- Base body of a bench-top sample processor: it carries a turntable and, behind it, a lift tower. 500 a year.
- Datum: table axis; z = 0 at the lower rim; y toward the tower, x right.
- Table: two 6004 bearings (42 × 12 mm), from z = 57.5 to 109.5. Half-filled, the table puts up to 11.5 N m on them.
- Tower: a foot 98 × 122 mm on z = 52.5, front edge at y = 254. Four M6 bolts at x = ±28, y = 267 and 363; 5 mm dowels at (0, 267) and (14, 367); 22 mm cable way at (−4, 348).
- Drive plate: hung from three M5 screws at z = 50.5, radius 100, at 145, 215 and 280°. Its 56 mm motor at (−72, 0) reaches up to z = 95.5.
- Openings for the socket panels: right side, y = 24 to 108 and 128 to 330; rear, x = ±108; up to z = 40.5. The panels stand 3 mm behind the wall, and lap it by 1 mm at the ends and 3 mm at the top. The mains inlet is on the right.
- On the drum's roof: a bearing retainer on three M3 screws at radius 25.5, at 30, 150 and 270°; a drip pan on three M4 at radius 87.5, at 15, 135 and 255°; a code board on four M3 at x = ±25, y = 55 and 72, with a 10 mm cable hole at (−37, 68).
- On the right edge of the deck: a cover over the plugs, on three M3 screws at x = 119.5, y = 85, 200 and 315. Under the deck: an M4 earth screw at (70, 150), z = 36.5.
- Closed below by a screwed cover. Spilt reagents run over it. The cover's eight M4 screws: (±78, −78), (±121, 391), (−121.5, 30), (−121.5, 210), (121.5, 118) and (121.5, 340).

Bearings and tower must stay true to each other, so one body holds both. At 500 a year I sand cast it in A356 over a core, with 1° draft and 5 mm walls, then mill the seats. Four 6.6 mm holes in the deck take the screws that hold it for milling; plugs close them later.

The shape is a flat box, 260 × 390 mm, with a 240 mm drum at its front. The drum's 7 mm roof leaves 7 mm over the motor. A 60 mm boss hangs from it and leaves 9 mm round the bearings, which are 40 mm apart between centres: 11.5 N m becomes 290 N on each. Four ribs tie boss and roof to the drum's wall.

The tower's pad stands 2 mm over the deck, so it can be milled clear of it. Bosses under the pad give its bolts 16 mm of metal. A 4 mm curb along the right edge keeps spills on the deck away from the mains inlet.

CAD program (CadQuery, mm):

```python
"""Chassis. The solid's z = 0 is the lower rim; constants that end in _Z are heights over the bench, where the rim lies at RIM_Z = 11.5."""

import math
import cadquery as cq

UP, DOWN = 1, -1
PITCH = {3: 0.5, 4: 0.7, 5: 0.8, 6: 1.0}  # ISO 261 coarse
CLEAR = {3: 3.4, 4: 4.5, 5: 5.5, 6: 6.6}  # ISO 273 medium
LEAD_IN = 0.4
PRESS = 0.02
DRAFT = 1
SHEET = 1.5


def polar(radius, angle, centre=(0, 0)):
    return (centre[0] + radius * math.cos(math.radians(angle)), centre[1] + radius * math.sin(math.radians(angle)))


def ring_of(radius, count, first=0, centre=(0, 0)):
    return [polar(radius, first + 360 * i / count, centre) for i in range(count)]


def both_sides(*points):
    return [(side * x, y) for x, y in points for side in (-1, 1)]


def lean(height):
    """What a drafted wall leans in over this height."""
    return height * math.tan(math.radians(DRAFT))


FOOT_H = 10
RIM_Z, DECK_Z, PAD_Z, DRUM_Z = FOOT_H + SHEET, 62, 64, 121
CHASSIS_HALF, CHASSIS_FRONT, CHASSIS_BACK, DRUM_R = 130, 10, 400, 120
CAST_WALL, DRUM_TOP, CAST_RIB, CAST_FILLET = 5, 7, 5, 3
FEET = both_sides((78, -78), (121, 391))
COVER_SCREWS = FEET + [(-121.5, 30), (-121.5, 210), (121.5, 118), (121.5, 340)]
COVER_BOSS_D = 13
SIDE_NOTCHES, REAR_NOTCH, NOTCH_Z = [(24, 108), (128, 330)], (-108, 108), 52
DECK_RIB_X, DECK_RIB_Z, DRUM_RIBS, DRUM_RIB_Z = 28, 50, (0, 55, 125, 280), 98
CURB_X, CURB_Y, CURB_Z = (114, 125), (15, 340), DECK_Z + 4  # keeps what is spilt on the deck from the side with the mains inlet
PLUG_COVER_SCREWS = [(sum(CURB_X) / 2, y) for y in (85, 200, 315)]
FIXTURE_HOLES = both_sides((108, 95), (108, 365))  # the casting is screwed down here to be milled; plugs close them
EARTH_SCREW = (70, 150)
DRIVE_PLATE_Z = 59
DRIVE_PLATE_T = 3
DRIVE_BOSS_D = 18
DRIVE_Z = DRIVE_PLATE_Z + DRIVE_PLATE_T
DRIVE_SCREWS = [polar(100, angle) for angle in (145, 215, 280)]
SPINDLE_BEARING = (20, 42, 12, 27)
SPINDLE_BOSS_D, SPINDLE_BOSS_Z, SPINDLE_SHOULDER_D, LOWER_BEARING_Z = 60, 65, 36, 69
RING_SCREWS = ring_of(25.5, 3, 30)
CODE_AT = (0, 68)
CODE_HOLES = both_sides((25, -13), (25, 4))
CODE_CABLE = (-37, 68)
PAN_SCREWS = ring_of(87.5, 3, 15)
TOWER_Y = 255
TOWER_HALF = 48
TOWER_DEPTH = 120
TOWER_BOLTS, TOWER_DOWELS, TOWER_SEAT_Z = both_sides((DECK_RIB_X, 12), (DECK_RIB_X, 108)), [(0, 12), (14, 112)], 48
TOWER_WAY = (-4, 93)
TOWER_WAY_D = 22


def holes(points, z, d, depth, way=UP):
    """Holes into a face at z that looks up or down."""
    return cq.Workplane(origin=(0, 0, z)).pushPoints(points).circle(d / 2).extrude(-way * depth)


def tapped(points, z, d, depth, way=UP):
    """A blind thread, drilled three pitches deeper."""
    return holes(points, z, d, depth, way).union(holes(points, z, d - PITCH[d], depth + 3 * PITCH[d], way))


def seat(points, z, d, depth):
    """A reamed or bored seat with its lead-in."""
    bore = holes(points, z, d, depth)
    for x, y in points:
        bore = bore.union(cq.Solid.makeCone(d / 2, d / 2 + LEAD_IN, LEAD_IN, cq.Vector(x, y, z - LEAD_IN)))
    return bore


def outline(points, radius=0):
    """A polygon with rounded corners."""
    shape = cq.Sketch().polygon([*points, points[0]])
    return shape.vertices().fillet(radius) if radius else shape


def oblong(x0, x1, y0, y1, radius=0):
    return outline([(x0, y0), (x1, y0), (x1, y1), (x0, y1)], radius)


def on_tower(points):
    return [(x, y + TOWER_Y) for x, y in points]


def chassis_body(inset=0, top=DRUM_Z):
    """Box and drum, drafted from the rim, z = 0; with an inset, the room inside."""
    body = (
        cq.Workplane()
        .placeSketch(oblong(inset - CHASSIS_HALF, CHASSIS_HALF - inset, CHASSIS_FRONT + inset, CHASSIS_BACK - inset, 6 - inset / 5))
        .extrude(DECK_Z - RIM_Z - inset, taper=DRAFT)
        .faces(">Z").edges().fillet(CAST_FILLET)
        .union(cq.Solid.makeCone(DRUM_R - inset, DRUM_R - inset - lean(top - RIM_Z), top - RIM_Z))
    )
    if inset:
        body = body.faces(">Z").edges().fillet(CAST_FILLET)
    return body


def foot(start, end, width, z):
    """A slot from start to end, or a circle where they are the same."""
    length = math.dist(start, end)
    plane = cq.Workplane(origin=((start[0] + end[0]) / 2, (start[1] + end[1]) / 2, z))
    if length == 0:
        return plane.circle(width / 2)
    angle = math.degrees(math.atan2(end[1] - start[1], end[0] - start[0]))
    return plane.slot2D(length + width, width, angle)


def hanging(start, end, width, z0, ceiling):
    """A boss or rib from the ceiling down to z0, with draft and a fillet at its root."""
    root = width + 2 * (lean(ceiling - z0) + CAST_FILLET + 1)
    rib = (
        foot(start, end, width, z0 - RIM_Z)
        .extrude(ceiling - z0, taper=-DRAFT)
        .union(foot(start, end, root, ceiling - RIM_Z).extrude(1))
    )
    underside = rib.faces("|Z").faces(">Z[-2]").val()
    return rib.newObject(underside.innerWires()[0].Edges()).fillet(CAST_FILLET)


def cast_boss(point, d, z0, ceiling):
    return hanging(point, point, d, z0, ceiling)


def tapered(point, d, z0, z1):
    """A drafted boss of diameter d at z0, which widens toward z1."""
    return cq.Solid.makeCone(d / 2, d / 2 + lean(z1 - z0) * 0.6, z1 - z0, cq.Vector(*point, z0))


def chassis_notches():
    """The openings for the three socket panels."""
    height = NOTCH_Z - RIM_Z
    notches = (
        cq.Workplane()
        .placeSketch(oblong(REAR_NOTCH[0] - lean(height), REAR_NOTCH[1] + lean(height), CHASSIS_BACK - 12, CHASSIS_BACK + 10))
        .extrude(height, taper=DRAFT)
    )
    for y0, y1 in SIDE_NOTCHES:
        notches = notches.union(
            cq.Workplane()
            .placeSketch(oblong(CHASSIS_HALF - 12, CHASSIS_HALF + 10, y0 - lean(height), y1 + lean(height)))
            .extrude(height, taper=DRAFT)
        )
    return notches


def chassis_room():
    """The room under the chassis, less bosses and ribs."""
    deck, roof = DECK_Z - CAST_WALL, DRUM_Z - DRUM_TOP
    ribs = [tapered(point, DRIVE_BOSS_D - 3, DRIVE_Z - RIM_Z, DRIVE_Z + 4 - RIM_Z) for point in DRIVE_SCREWS]
    for x, y in DRIVE_SCREWS:
        ribs.append(hanging((x, y), (1.2 * x, 1.2 * y), DRIVE_BOSS_D, DRIVE_Z + 3, roof))
    for x, y in COVER_SCREWS[:2]:
        ribs.append(hanging((x, y), (1.2 * x, 1.2 * y), COVER_BOSS_D, RIM_Z - 1, roof))
    for x, y in COVER_SCREWS[2:]:
        ribs.append(hanging((x, y), (1.2 * x, y), COVER_BOSS_D, RIM_Z - 1, deck))
    for point in on_tower(TOWER_BOLTS):
        ribs.append(cast_boss(point, 18, TOWER_SEAT_Z, deck))
    ribs.append(cast_boss(EARTH_SCREW, 12, TOWER_SEAT_Z, deck))
    for x in (-DECK_RIB_X, DECK_RIB_X):
        ribs.append(hanging((x, DRUM_R - 1), (x, CHASSIS_BACK - 16), CAST_RIB, DECK_RIB_Z, deck))
    for angle in DRUM_RIBS:
        ribs.append(hanging((0, 0), polar(DRUM_R, angle), CAST_RIB, DRUM_RIB_Z, roof))

    solid = cast_boss((0, 0), SPINDLE_BOSS_D, SPINDLE_BOSS_Z, roof)
    for rib in ribs:
        solid = solid.union(rib)
    return chassis_body(CAST_WALL, DRUM_Z - DRUM_TOP).union(chassis_notches()).cut(solid)


def tower_pad():
    return (
        cq.Workplane(origin=(0, 0, DECK_Z - RIM_Z - 1))
        .placeSketch(oblong(-TOWER_HALF - 3, TOWER_HALF + 3, TOWER_Y - 3, TOWER_Y + TOWER_DEPTH + 3, 5))
        .extrude(PAD_Z - DECK_Z + 1, taper=DRAFT)
    )


def deck_curb():
    """Runs along the right edge of the deck, and into the drum."""
    (x0, x1), (y0, y1) = CURB_X, CURB_Y
    return (
        cq.Workplane(origin=(0, 0, DECK_Z - RIM_Z - 1))
        .placeSketch(outline([(x1, y0), (x1, y1), (x0, y1), (x0, 70), (95, 60), (105, y0)], 3))
        .extrude(CURB_Z - DECK_Z + 1, taper=DRAFT)
    )


top, pad = DRUM_Z - RIM_Z, PAD_Z - RIM_Z
result = (
    chassis_body()
    .union(tower_pad())
    .union(deck_curb())
    .cut(chassis_room())
    .cut(seat([(0, 0)], top, SPINDLE_BEARING[1], DRUM_Z - LOWER_BEARING_Z))
    .cut(holes([(0, 0)], top, SPINDLE_SHOULDER_D, top))
    .cut(tapped(RING_SCREWS, top, 3, 8))
    .cut(holes([(x + CODE_AT[0], y + CODE_AT[1]) for x, y in CODE_HOLES], top, 3, DRUM_TOP))
    .cut(holes([CODE_CABLE], top, 10, DRUM_TOP))
    .cut(holes(PAN_SCREWS, top, 4, DRUM_TOP))
    .cut(holes(on_tower(TOWER_BOLTS), pad, CLEAR[6], PAD_Z - TOWER_SEAT_Z))
    .cut(seat(on_tower(TOWER_DOWELS), pad, 5 - PRESS, PAD_Z - DECK_Z + CAST_WALL))
    .cut(holes(on_tower([TOWER_WAY]), pad, TOWER_WAY_D, PAD_Z - DECK_Z + CAST_WALL))
    .cut(tapped(PLUG_COVER_SCREWS, CURB_Z - RIM_Z, 3, 5))
    .cut(holes(FIXTURE_HOLES, DECK_Z - RIM_Z, CLEAR[6], CAST_WALL))
    .cut(tapped(COVER_SCREWS, 0, 4, 10, DOWN))
    .cut(tapped(DRIVE_SCREWS, DRIVE_Z - RIM_Z, 5, 11, DOWN))
    .cut(tapped([EARTH_SCREW], TOWER_SEAT_Z - RIM_Z, 4, 9, DOWN))
)
```
